Six places in each lathe need a distance ring, and I want one part for all of them: 720 a year.

- Three lever shafts in the headstock, 20 mm across. Between the crank's hub, 36 across, and the wall's boss the gap is 13.0 mm. The crank needs this gap in assembly, to draw its pin clear of a fork. Afterwards it must be filled, with 0.2 mm of end play.
- The half-nut lever's 20 mm shaft in the apron: again a gap of 13.0 and 0.2 of play.
- The cross-feed screw, 20 mm: the ring sits between a 20 x 35 thrust bearing and the dial's sleeve, inside a 46 mm bore. It passes on up to 7 kN.
- The steady rest's M20 stud: the nut clamps the ring with 25 kN over a 22 mm hole in cast iron.

All places are oily, and the steady also sees coolant.

The four lever shafts set the thickness: 13.0 less 0.2 of play is 12.8 mm. The cross-feed screw and the steady's stud take the same ring, so one part serves all six places.

The bore is 20.1, which slides over the 20 mm shafts and the M20 stud.

The outside is 32. That enters the 46 mm bore around the cross-feed screw with 7 to spare on each side, and at the steady it covers the 22 mm hole by 5 all round, less a 0.5 chamfer.

The steady's nut loads it hardest. On the iron, between hole and chamfer, the face runs from 22 to 31 mm, or 375 mm², so 25,000/375 = 67 MPa. Under the M20 nut it is smaller: at the least from 21.6 to 27.7 mm, or 236 mm², so 25,000/236 = 106 MPa. C45 yields only above 300 MPa, and carries that without hardening.

It is turned from bar, bored and parted off.

CAD program (FreeCAD, mm):

```python
"""Crank washer."""

import FreeCAD as App
import Part
from FreeCAD import Vector

THICK_WASHER = 12.8


def turned(profile):
    """A profile of (radius, z), revolved about Z."""
    points = [Vector(r, 0, z) for r, z in profile]
    face = Part.Face(Part.makePolygon([*points, points[0]]))
    return face.revolve(Vector(0, 0, 0), Vector(0, 0, 1), 360)


def stepped(start, *steps, bore=0, edge=0.5):
    """A round piece along Z; each step is (diameter, z of its end), and both ends are chamfered."""
    points, z = [], start
    for d, end in steps:
        points += [(d / 2, z), (d / 2, end)]
        z = end
    if edge:
        first, last = points[0][0], points[-1][0]
        points = [(first - edge, start), (first, start + edge), *points[1:-1], (last, z - edge), (last - edge, z)]
    return turned([(bore / 2, start), *points, (bore / 2, z)])


def make_crank_washer():
    return stepped(0, (32, THICK_WASHER), bore=20.1)


result = make_crank_washer()
Part.show(result)
```
